An energy chain lying on its side brings cables from a fixed tray to a frame that moves above it, and the chain's moving end bracket needs a support under that frame. The frame member is a 40 mm wide profile with an 8 mm slot along the middle of its underside; the bracket's seat must lie 34 mm below that underside, and its two M5 holes are 26 mm apart across the member, centred on the slot. Allow for a drag of 50 N from the chain in any level direction, acting 20.5 mm to the side of the holes' line. One is needed in each machine, 100 a year.

A plain block fills the 34 mm. I saw it from 40 × 20 mm flat bar in 6061, so that only the two ends are cut and every hole is drilled from one of them.

The lower face has two M5 threads, 26 mm apart and 15 mm deep, for the bracket. Between them a single countersunk M6 screw runs up through the block into a slot nut. Its head has to vanish, because the bracket seats over it, and about 4 mm of metal remains between the head and each thread.

With one screw, only friction stops the block from turning. The drag gives 50 × 20.5 = 1.0 N m. The screw at 6 kN, with a coefficient of 0.15 and a mean radius of about 10 mm, holds 9 N m. A second screw would gain nothing here.

The model, in build123d:

```python
"""Sway hanger."""

from dataclasses import dataclass
from build123d import *

UP = (0, 0, 1)
DOWN = (0, 0, -1)
BOTH = (-1, 1)
ON_BASE, HANGING = (Align.CENTER, Align.CENTER, Align.MIN), (Align.CENTER, Align.CENTER, Align.MAX)
BAR_W = 20
THICK = 10  # the end plate that the frame member lies on
END_PLATE_Z = 66
MIDDLE_Z = END_PLATE_Z + THICK
TRAY_Z = 6
TRAY_T = 2
TRAY_TOP = TRAY_Z + TRAY_T
CHAIN_H = 32
CHAIN_LIFT = 2
CHAIN_END_L = 40
CHAIN_SCREW = 13
PITCH = {3: 0.5, 4: 0.7, 5: 0.8, 6: 1, 8: 1.25, 10: 1.5, 12: 1.75}
CLEAR = {3: 3.4, 4: 4.5, 5: 5.5, 6: 6.6, 8: 9}
SINK = 2.24  # head of an ISO 10642 screw over its thread


@dataclass(frozen=True)
class Holes:
    """Like holes: their mouths, diameter (a thread's major one), depth, and the way into the metal."""
    at: list
    d: float
    depth: float
    along: tuple = DOWN
    tapped: bool = False
    blind: bool = False
    reamed: bool = False
    sink: float = 0
    cbore: tuple = ()

    @property
    def core(self):
        return round(self.d - PITCH[self.d] + 0.001, 1) if self.tapped else self.d

    @property
    def drilled(self):
        return self.depth + (3 * PITCH[self.d] if self.tapped and self.blind else 0)


def tapped(at, size, depth, along=DOWN, **more):
    return Holes(at, size, depth, along, tapped=True, **more)


def sunk(at, size, depth, along=DOWN):
    return Holes(at, CLEAR[size], depth, along, sink=SINK * size)


def drill(piece, *sets):
    """Cuts the holes into the part that is being built; the part keeps its undrilled shape and its hole list for the shop."""
    plain = piece.part
    for h in sets:
        with Locations(*[Plane(p, z_dir=-Vector(h.along)) for p in h.at]):
            Cylinder(h.d / 2, h.depth, align=HANGING, mode=Mode.SUBTRACT)
            if h.drilled > h.depth:
                Cylinder(h.core / 2, h.drilled, align=HANGING, mode=Mode.SUBTRACT)
            if h.sink:
                Cone(h.d / 2, h.sink / 2, (h.sink - h.d) / 2, align=HANGING, mode=Mode.SUBTRACT)
            if h.cbore:
                Cylinder(h.cbore[0] / 2, h.cbore[1], align=HANGING, mode=Mode.SUBTRACT)
    part = piece.part
    part.plain, part.holes = plain, sets
    return part


SWAY_HANGER_L = MIDDLE_Z - TRAY_TOP - CHAIN_LIFT - CHAIN_H


def hanger(length, fixing):
    """Carries a chain's moving bracket under z = 0."""
    with BuildPart() as piece:
        Box(CHAIN_END_L, BAR_W, length, align=ON_BASE)
        return drill(piece, tapped([(s * CHAIN_SCREW, 0, 0) for s in BOTH], 5, 15, UP, blind=True), fixing)


result = hanger(SWAY_HANGER_L, sunk([(0, 0, 0)], 6, SWAY_HANGER_L, UP))
```
